This is the body of a robot's hip, knee and waist drive. It holds gears, motor and bearings on one axis. Distances run back from the output face.

- Output bearing: outer ring 76 mm, from 4 to 12 mm. A screwed ring, 77 x 0.5, holds it from the front.
- Ring gear: 72 mm across, 13.9 to 31.3 mm, with a 0.2 mm shim behind it.
- Two rotor bearings, 21 mm outside and 5 mm wide, from 32.5 to 42.5 mm.
- Stator: 75 mm, from 38 to 56 mm; its coils, 71 mm across, stand out 3 mm at both ends.
- A circuit board and rear cover close the back at 60 mm, on four M2 screws 39.1 mm from the axis.
- The robot's links grip the outside in 82 mm bores. A radial 5 mm pin at 17.5 mm keys ring gear, housing and link.
- Peak torque 139 N m.
- Indoors; 36,000 a year.

Gears fill the front and the motor the back, so I put one wall between them, 2.5 mm thick, and open the body to both ends. At 36,000 a year that shape suits a die in A380. The seats and the outside are then turned, and the outside is painted, but not where a link grips it: paint creeps under a clamp.

The wall carries a boss that reaches back inside the motor and holds both rotor bearings against a 1 mm lip. This costs no length.

Bearings, stator and ring gear are bonded, with 0.03 to 0.05 mm of play: a press fit would loosen as the aluminium warms and grows more than the steel. The body is 3.5 mm thick round the stator and 5 mm round the ring gear, where the pin passes. At 139 N m the pin carries up to 3.9 kN at the gear's rim, so its hole is reamed. The rear wall has room for M2 threads only, and they are 5 mm deep.

The part in CadQuery (millimetres):

```python
"""Large drive housing."""

import cadquery as cq

BEARING_BOND = 0.03  # play of a bearing ring that is bonded to aluminium
BOND = 0.05  # play of a bonded seat
CHAMFER = 0.4
PITCH = 0.4
CAP_HEAD = 3.8  # ISO 4762

# z runs from the output face to the back, and X points at the locating pin
D = 82
NOSE = 1  # where the housing begins
BEARING = (60, 76, 4, 12)  # crossed rollers: bore, outside, front and back of the outer ring
RING_D = 72
WALL = (31.5, 34)  # between gears and motor
STATOR = (75, 55)  # outside, bore
STACK = (38, 56)
BACK = 60  # the housing's end, on which the board lies
KEY = (5, 10, 2)  # locating pin: diameter, length, depth in the ring gear
KEY_AT = 17.5
ROTOR_BEARING = (12, 21, 5)  # 6801
BEARING_LIP = 1
BEARING_BOSS = 24.5
LID_SCREW = 2
LID_SCREWS = 4


def broken(profile):
    """A closed half section of (diameter, z) corners; a third number chamfers that corner."""
    points = []
    for k, corner in enumerate(profile):
        here = cq.Vector(corner[0] / 2, corner[1])
        if len(corner) == 2:
            points.append(here)
        else:
            for p in (profile[k - 1], profile[(k + 1) % len(profile)]):
                points.append(here + (cq.Vector(p[0] / 2, p[1]) - here).normalized() * corner[2])
    return [(p.x, p.y) for p in points]


def turned(profile):
    """That half section, revolved about Z."""
    return cq.Workplane("XZ").polyline(broken(profile)).close().revolve(360, (0, 0, 0), (0, 1, 0))


ring_thread = BEARING[1] + 1
lip = WALL[0] + BEARING_LIP
boss_end = lip + 2 * ROTOR_BEARING[2]
seat = ROTOR_BEARING[1] + BEARING_BOND
shoulder = STATOR[0] - 2
_, outside, front, back = BEARING

# The housing's front bore: thread, output bearing seat, ring gear seat.
gear_bore = [
    (ring_thread, NOSE),
    (ring_thread, front + 0.2),
    (ring_thread - 0.54, front + 0.2),
    (ring_thread - 0.54, front + 1),
    (outside + BEARING_BOND, front + 1.4),
    (outside + BEARING_BOND, back),
    (RING_D + BOND, back, 0.2),
    (RING_D + BOND, WALL[0]),
]

# As cast, from the stator's shoulder round to the end of the bearing boss.
motor_room = [
    (shoulder, STACK[0]),
    (shoulder - 0.4, WALL[1], 0.5),
    (BEARING_BOSS + 1, WALL[1], 0.5),
    (BEARING_BOSS, boss_end),
]

stator_seat = [(STATOR[0] + BOND, BACK, 0.2), (STATOR[0] + BOND, STACK[0])]
bearing_seat = [(seat, boss_end, CHAMFER), (seat, lip), (seat - 2, lip), (seat - 2, WALL[0])]

housing = turned([
    (D, NOSE, CHAMFER),
    (D, BACK, 0.2),
    *stator_seat,
    *motor_room,
    *bearing_seat,
    *gear_bore[::-1],
])

# reamed hole for the locating pin
pin_hole = (
    cq.Workplane("YZ", origin=(RING_D / 2 - 1, 0, KEY_AT))
    .circle((KEY[0] - 0.02) / 2)
    .extrude((D - RING_D) / 2 + 2)
)

# tapped holes for the lid's screws
depth = 5
drill = LID_SCREW - PITCH
drilled = depth + 3 * PITCH
tap = turned([
    (0, 0),
    (LID_SCREW, 0),
    (LID_SCREW, -depth),
    (drill, -depth),
    (drill, -drilled),
    (0, -drilled - 0.3 * drill),
]).val()
lid_holes = (
    cq.Workplane("XY", origin=(0, 0, BACK))
    .polarArray((D - CAP_HEAD) / 2, 180 / LID_SCREWS, 360, LID_SCREWS)
    .eachpoint(lambda loc: tap.moved(loc))
)

result = housing.cut(pin_hole).cut(lid_holes)
```
